Please design the upper half of a toy hexacopter's airframe. Datum: craft centre on the seam plane, z up, nose at -y.

- Lower half, at z 0: hull 132 x 63 mm; six arms 60° apart, 17 narrowing to 14 mm wide; pods 32 mm wide at radius 142. On each arm, 1.4 x 6 tapping screws come up at radii 61 and 111, heads at z -1.6, through 3.2 mm sockets with floors at z -0.6.
- Rotor carrier in each pod: 22.8 mm plate, top at z 12.5; motor tower 11 mm wide, centred 13.9 mm inboard and reaching 20.7.
- Guard on each pod: 1.7 mm screw 15.5 mm outboard; two 1.4 mm pegs at radius 14.1, ±28°.
- Canopy, covering the hull's top at z 11: 3 mm bosses at y -53 and 39, 1.4 mm screws from below.
- Electronics reach z 8.9.

Lift is 0.54 N a pod, but crashes are frequent. 100,000 a year.

Crashes decide the material: PP bends where a stiffer plastic might crack. The hull, arms and pods are one injection moulding with a 0.9 mm wall, and the sloping shoulders stiffen the arms and release from the tool.

Twelve 3 mm bosses reach 0.6 mm below the seam, so they enter the lower half's sockets before the screws bite. Their pilots are tapered and run almost to the roof, which cores out the thick spots.

Each pod has a 23.2 mm opening joined to the tower's outline, 0.2 mm clear all round. The guard's screw and pegs have their own holes in the roof.

The deck's large windows save plastic where the canopy hides them. Two raised rings locate the canopy's bosses. A 4 mm pad in the middle takes the sprue, also out of sight. A pod's tip is 165 mm from there, but on its way to the four diagonal arms the melt has to go round a window, and then round the pod's opening. That makes nearly 180 mm, or 200 wall thicknesses, so the PP must be an easy-flowing grade.

CAD program (CadQuery, mm):

```python
"""Upper shell."""

import math
import cadquery as cq

WALL = 0.9
LEAD_IN = 0.3  # chamfer on bosses, pegs and sockets
DRAFT = 0.6  # degrees, on bosses, ribs and sockets
ROTOR_R = 142
BEARINGS = [0, 60, 120, 180, 240, 300]
POD_TOP = 12.5
POD_LOW = 7.5
DECK = 11
KEEL = 5  # depth of the lower half's arms; here it sets how deep the openings are cut, from z 13.5 down
SLOPE = 0.35  # share of a shoulder's inset that is straight; the rest is curved
ARM = [
    (90, 7.6, 7.6, 3.9, 8.8, 3.1, KEEL, 0),
    (106, 6.9, 6.9, 3.3, 8, 2.6, KEEL, 0),
    (115, 7.8, 7.8, 3.3, 9, 2.4, 5.6, 0),
    (121, 9.7, 9.7, 3, 11.2, 2, 7, 0),
    (127, 12.3, 12.3, 2.3, POD_TOP, 1.5, POD_LOW, 0),
    (135, 15.3, 15.3, 2.4, POD_TOP, 1.6, POD_LOW, 0),
    (141, 16.1, 16.1, 2.4, POD_TOP, 1.6, POD_LOW, 0),
    (150, 14.4, 14.4, 2.2, POD_TOP, 1.4, POD_LOW, 0.8),
    (155, 11.8, 11.8, 2, POD_TOP, 1.4, POD_LOW, 1.3),
    (160, 7.7, 7.7, 1.7, POD_TOP, 1.2, POD_LOW, 1.7),
    (163, 4.3, 4.3, 1.3, POD_TOP, 1, POD_LOW, 2),
    (165, 1.3, 1.3, 0.6, POD_TOP, 0.5, POD_LOW, 2.2),
]
ROOTS = {
    0: [(20, 29, 21, 7.5, 10.6, 7, 9, 0), (30, 26.5, 19.5, 7.5, 10.6, 6.5, 9, 0), (36, 17.8, 14.6, 6.5, 10.6, 5.5, 8.6, 0), (40, 13.8, 12.2, 5.8, 10.6, 5, 8.2, 0),
        (46, 10.4, 10, 5.2, 10.5, 4.4, 7.4, 0), (55, 9.1, 8.9, 4.7, 10.3, 3.8, 6, 0), (68, 8.5, 8.5, 4.4, 9.8, 3.4, KEEL, 0)],
    60: [(26, 12, 11, 6, 10.5, 5, 9, 0), (42, 11.3, 10.4, 5.6, 10.5, 4.6, 8, 0), (55, 9.6, 9.4, 4.9, 10.3, 3.8, 6, 0), (68, 8.6, 8.6, 4.4, 9.8, 3.4, KEEL, 0)],
    300: [(30, 15, 12.3, 6, 10.5, 5, 9, 0), (42, 15, 11.3, 5.6, 10.5, 4.8, 8.4, 0), (55, 14, 10.1, 5.2, 10.3, 4.4, 6.6, 0), (61, 12.3, 9.6, 5, 10.1, 4, 5.6, 0),
          (68, 10.3, 9.1, 4.6, 9.8, 3.6, KEEL, 0), (78, 8.6, 8.3, 4.2, 9.4, 3.3, KEEL, 0)],
}
HULL = [(0, -66), (10, -65), (18, -61.5), (25, -51), (29.5, -39), (31, -27), (31.2, -12), (31.4, 4), (31.6, 19), (30.8, 31), (26.5, 43), (20, 54), (12, 63), (0, 66)]
HULL_DECK = [(0, -64), (9.5, -63), (17, -60), (23.8, -50.5), (28.2, -39), (29.7, -28), (28.3, -14.5), (24.8, -1), (21.8, 12), (20.6, 25), (20, 38), (18, 48), (10.5, 54), (0, 55)]
CANOPY_SCREWS = [-53, 39]  # y
DECK_WINDOWS = [[(3.5, -58), (14.5, -57), (25.5, -32), (22, -3), (3.5, -3)], [(3.5, 3), (20.5, 3), (17.5, 25), (16, 48), (3.5, 50)]]
SPRUE_PAD_D = 4
SHELL_SCREWS = [61, 111]  # radii
SMALL_CLEAR = 1.6
SMALL_BOSS = 3
LARGE_CLEAR = 1.9
PILOT_END_D = 1  # far end of a tapered pilot that cores its boss out
PLAY = 0.2  # on the diameter of pegs and spigots
SOCKET_D, SOCKET_DEEP = 5.1, 1.3  # a ring that takes the end of a boss
SHELL_SEAT = -1.6  # where the heads of the shell screws bear
MODULE = 0.4
PINION_TEETH = 10
GEAR_TEETH = 60
MESH_SET = 0.06  # the seats stand closer by the bearings' play, which the tooth force takes up
MOTOR_X = MESH_SET - MODULE * (PINION_TEETH + GEAR_TEETH) / 2
MOTOR_D = 8.5
GRIP = 0.05  # interference of a press fit in plastic
TOWER_D = 11
CHANNEL_W = 2.8
CHANNEL_OUT = 5.5
PLATE_D = 22.8
POD_GAP = 0.2
TIP_X = 15.5
GUARD_PEG_D = 1.4
GUARD_PEG_R = 14.1
GUARD_PEG_ANGLE = 28
TAPER = math.tan(math.radians(DRAFT))


def at(rows, x):
    """The row at x, on curves that pass through the given rows and never overshoot them."""
    steps = [b[0] - a[0] for a, b in zip(rows, rows[1:])]
    rates = [[(v - u) / h for u, v in zip(a, b)] for a, b, h in zip(rows, rows[1:], steps)]
    slopes = [rates[0], *([2 * p * q / (p + q) if p * q > 0 else 0 for p, q in zip(a, b)] for a, b in zip(rates, rates[1:])), rates[-1]]
    k = max([0] + [i for i in range(len(steps)) if rows[i][0] <= x])
    h, t = steps[k], (x - rows[k][0]) / steps[k]
    return [(1 + 2 * t) * (1 - t) ** 2 * a + t * (1 - t) ** 2 * h * p + t * t * (3 - 2 * t) * b + t * t * (t - 1) * h * q
            for a, b, p, q in zip(rows[k], rows[k + 1], slopes[k], slopes[k + 1])]


def stations(rows, first, last, count, column):
    """Places for sections, evenly spaced along one column's curve."""
    xs = [first + (last - first) * k / 200 for k in range(201)]
    ys = [at(rows, x)[column] for x in xs]
    run = [0]
    for k in range(200):
        run.append(run[-1] + math.hypot(xs[k + 1] - xs[k], ys[k + 1] - ys[k]))
    return [at(list(zip(run, xs)), run[-1] * k / (count - 1))[1] for k in range(count)]


def tuck(t):
    """How far a shoulder has turned in at the share t of its height."""
    return SLOPE * t + (1 - SLOPE) * t * t


def curve(*points):
    return cq.Edge.makeSpline(list(points), parameters=list(range(len(points))))


def polar(r, angle):
    return r * math.cos(math.radians(angle)), r * math.sin(math.radians(angle))


def arm_point(rows, r, z, hand):
    _, right, left, shoulder, top, _, _, lean = at(rows, r)
    return cq.Vector(r - lean * z / POD_TOP, hand * ((left if hand > 0 else right) - shoulder * tuck(z / top)), z)


def arm_body(bearing, wall):
    """An arm with its pod along +x, above the seam; with wall, the room inside."""
    rows, column, sections = ROOTS[bearing] + ARM, 4, []
    for r in stations(rows, rows[0][0] + wall, rows[-1][0] - 1.7 * wall, 40, 1):
        high = at(rows, r)[column] - wall * math.hypot(1, (at(rows, r + 0.1)[column] - at(rows, r - 0.1)[column]) / 0.2)
        right, left = [], []
        for hand, flank in ((-1, right), (1, left)):
            for z in (-0.6, (high - 0.6) / 2, high):
                p = arm_point(rows, r, z, hand)
                normal = (arm_point(rows, r + 0.1, z, hand) - p).cross(arm_point(rows, r, z + 0.1, hand) - p).normalized()
                flank.append(p - cq.Vector(0, hand * wall / abs(normal.y), 0))
        sections.append(cq.Wire.assembleEdges(
            [curve(*right), cq.Edge.makeLine(right[-1], left[-1]), curve(*left[::-1]), cq.Edge.makeLine(left[0], right[0])]))
    return cq.Solid.makeLoft(sections)


def ring(half, z, insets):
    """A closed, symmetric outline through the points of its right half, drawn in by insets."""
    points = [cq.Vector(x, y, z) for x, y in half + [(-x, y) for x, y in half[-2:0:-1]]]
    inward = [cq.Vector(0, 0, 1).cross(points[(k + 1) % len(points)] - points[k - 1]).normalized() for k in range(len(points))]
    points = [p + n * inset for p, n, inset in zip(points, inward, insets + insets[-2:0:-1])]
    return cq.Wire.assembleEdges([cq.Edge.makeSpline(points, periodic=True, parameters=list(range(len(points) + 1)))])


def hull_body(wall):
    sections = []
    for k in range(4):
        z = -1 + (DECK - wall + 1) * k / 3
        share, rate = tuck(z / DECK), (tuck((z + 0.1) / DECK) - tuck(z / DECK)) / 0.1
        half = [(x + share * (u - x), y + share * (v - y)) for (x, y), (u, v) in zip(HULL, HULL_DECK)]
        sections.append(ring(half, z, [wall * math.hypot(1, rate * math.dist(p, q)) for p, q in zip(HULL, HULL_DECK)]))
    return cq.Solid.makeLoft(sections)


def star(wall=0):
    """Hull and six arms as one solid."""
    body = cq.Workplane(obj=hull_body(wall))
    for bearing in ROOTS:
        arm = arm_body(bearing, wall).rotate(cq.Vector(0, 0, 0), cq.Vector(0, 0, 1), bearing)
        body = body.union(arm).union(arm.mirror("YZ"))
    return body


def boss(d, free, root):
    """A drafted post, d across at its free end."""
    height = abs(root - free)
    return cq.Solid.makeCone(d / 2, d / 2 + height * TAPER, height, cq.Vector(0, 0, free), cq.Vector(0, 0, math.copysign(1, root - free)))


def peg(d, free, root):
    """A boss whose free end, the lower one, has a lead-in."""
    return cq.Workplane(obj=boss(d, free, root)).edges("<Z").chamfer(LEAD_IN)


def socket_room(d, floor, mouth):
    """The room for a peg of d, open upward, with its lead-in."""
    flare = cq.Solid.makeCone((d + PLAY) / 2, (d + PLAY) / 2 + LEAD_IN, LEAD_IN, cq.Vector(0, 0, mouth - LEAD_IN))
    return cq.Workplane("XY", origin=(0, 0, floor)).circle((d + PLAY) / 2).extrude(mouth - LEAD_IN - floor).union(flare)


def around(r, body):
    """The body at radius r on every bearing."""
    return cq.Workplane("XY").polarArray(r, 0, 360, len(BEARINGS)).eachpoint(lambda loc: body.val().moved(loc))


def cut_plane(x=0):
    """Where the openings are drawn, above the shell."""
    return cq.Workplane("XY", origin=(x, 0, POD_TOP + 1))


def tower_plan(grow):
    """The motor's tower, drawn out inboard for its wire channel; grow 0 is the room inside."""
    big, small, apart = (MOTOR_D - GRIP) / 2, CHANNEL_W / 2, CHANNEL_OUT - CHANNEL_W / 2
    touch = 90 + math.degrees(math.asin((big - small) / apart))
    can_x, can_y = polar(big + grow, touch)
    channel_x, channel_y = polar(small + grow, touch)
    return (
        cut_plane(MOTOR_X)
        .moveTo(can_x, -can_y)
        .threePointArc((big + grow, 0), (can_x, can_y))
        .lineTo(channel_x - apart, channel_y)
        .threePointArc((-apart - small - grow, 0), (channel_x - apart, -channel_y))
        .close()
    )


GUARD_PEGS = [polar(GUARD_PEG_R, hand * GUARD_PEG_ANGLE) for hand in (1, -1)]
SHELL_BOSS_END = SHELL_SEAT + 1
TOWER_WALL = (TOWER_D - MOTOR_D) / 2


def pod_opening():
    """Room for the carrier's plate and tower, and the holes that hold the guard."""
    return (
        cut_plane().circle(PLATE_D / 2 + POD_GAP).extrude(-KEEL)
        .union(tower_plan(TOWER_WALL + POD_GAP).extrude(-KEEL))
        .edges("|Z").filter(lambda e: MOTOR_X < e.Center().x < 0).fillet(4)
        .union(cut_plane(TIP_X).circle(LARGE_CLEAR / 2).extrude(-KEEL))
        .union(cut_plane().pushPoints(GUARD_PEGS).circle((GUARD_PEG_D + PLAY) / 2).extrude(-KEEL))
    )


def deck_windows():
    windows = [cq.Sketch().polygon(corners + corners[:1]).vertices().fillet(3) for corners in DECK_WINDOWS]
    return cut_plane().placeSketch(*windows).extrude(-KEEL).mirror("YZ", union=True)


bosses = cq.Workplane("XY")
for r in SHELL_SCREWS:
    top = at(ROOTS[0] + ARM, r)[4]
    post = peg(SMALL_BOSS, SHELL_BOSS_END, top - WALL / 2).cut(boss(PILOT_END_D, top - WALL - 0.2, SHELL_BOSS_END))
    bosses = bosses.union(around(r, post))
socket = cq.Workplane(obj=boss(SOCKET_D, DECK + SOCKET_DEEP, DECK - WALL / 2)).cut(socket_room(SMALL_BOSS, DECK - WALL, DECK + SOCKET_DEEP))
for y in CANOPY_SCREWS:  # sockets for the canopy's bosses
    bosses = bosses.union(socket.translate((0, y, 0)))
bosses = bosses.union(boss(SPRUE_PAD_D, POD_TOP + 0.1, DECK - WALL / 2))

shell = (
    star()
    .intersect(cq.Workplane("XY").box(400, 400, 2 * POD_TOP, centered=(True, True, False)))
    .cut(star(WALL))
    .union(bosses)
    .cut(around(ROTOR_R, pod_opening()))
    .cut(deck_windows())
    .cut(cut_plane().pushPoints([(0, y) for y in CANOPY_SCREWS]).circle(SMALL_CLEAR / 2).extrude(-KEEL))
)

result = shell
```
